Mount a driverless truck's power electronics on its steel wall and carry off their heat without a fan.

Datum: y from the truck's middle, z from the floor.
- Wall: 12 thick, edge at y = -330, M6 threads at y = -194 and -276, z = 608 and 1,048.
- Side cover's inner face: y = -391.
- Units (middle; width x height): traction controller (-300, 712; 120 x 155), steering controller (-300, 872; 110 x 100), contactors (-275 and -335, 990; 56 x 60), main fuse (-215, 985; 40 x 76), fuses (-212, 760 and 872; 36 x 60).
- Each has a 5 mm foot and two M5 x 12 screws at opposite corners, the upper one nearer the truck's middle, 9 in from its sides and 7 beyond its top and bottom.
- Heat: about 170 W from the traction controller during a 10 s lift.
- 1,000 a year.

Some units stand beyond the wall's edge, so they need a plate that carries them and also spreads heat. Aluminium 5052 does both. The outline and holes are all flat work, so it is laser cut and then tapped, and left bare so that no coating lies in the heat's way.

The thickness is 8 mm. An M5 x 12 screw through a 5 mm foot then has 7 mm of thread, enough in aluminium without nuts behind, which couldn't be reached against the wall. At 204 x 464 mm the plate weighs 2 kg and stores about 1.8 kJ per kelvin. A lift puts in 170 W x 10 s = 1.7 kJ, so each one warms it by about 1 K, and between lifts the heat passes into the wall.

It reaches from y = -182 to -386, 56 mm past the wall and 5 short of the cover. Four 6.6 mm holes fix it, and fourteen M5 threads take the seven units.

CAD program (FreeCAD, mm):

```python
"""Cooling plate."""

import FreeCAD as App
import Part
from FreeCAD import Vector

CLEAR = {3: 3.4, 4: 4.5, 5: 5.5, 6: 6.6, 8: 9, 10: 11, 12: 13.5, 16: 17.5}  # ISO 273, medium
SIDES = (-1, 1)
PANEL_T, COOLER_Y, COOLER_Z = 8, (-386, -182), (596, 1060)
COOLER_SCREWS = [(y, z) for y in (-194, -276) for z in (608, 1048)]
TRACTION_BOX, STEERING_BOX = (-300, 712, 120, 155, 55, 6, 5), (-300, 872, 110, 100, 45, 2, 3, 2)
CONTACTORS, FUSE = [(y, 990, 56, 60, 80, 2, 1) for y in (-275, -335)], (-215, 985, 40, 76, 36, 2, 0)
STEERING_FUSE = (-212, 760, 36, 60, 30, 2, 0)
CONTROL_FUSE = (-212, 872, 36, 60, 30, 2, 0)
BOX_EAR = 7


def holes(diameter, places, thickness):
    return [Part.makeCylinder(diameter / 2, thickness + 2, Vector(x, y, -1)) for x, y in places]


def box_screws(box):
    """Where a bought box is screwed down: an ear above and one below, at opposite corners."""
    y, z, width, height, *_ = box
    return [(y + k * (width / 2 - 9), z + k * (height / 2 + BOX_EAR)) for k in SIDES]


def mounting_plate(y0, y1, z0, z1, thickness, screws, boxes, board=()):
    """Drawn as seen from the forks: x across the truck, y up."""
    plate = Part.makeBox(y1 - y0, z1 - z0, thickness, Vector(y0, z0, 0))
    corners = [e for e in plate.Edges if e.BoundBox.ZLength > thickness / 2]
    plate = plate.makeFillet(8, corners)
    drills = holes(CLEAR[6], screws, thickness)
    drills += holes(5, [at for box in boxes for at in box_screws(box)], thickness)
    drills += holes(3, board, thickness)
    return plate.cut(drills)


COOLED_BOXES = (TRACTION_BOX, STEERING_BOX, *CONTACTORS, FUSE, STEERING_FUSE, CONTROL_FUSE)

result = mounting_plate(*COOLER_Y, *COOLER_Z, PANEL_T, COOLER_SCREWS, COOLED_BOXES)
Part.show(result)
```
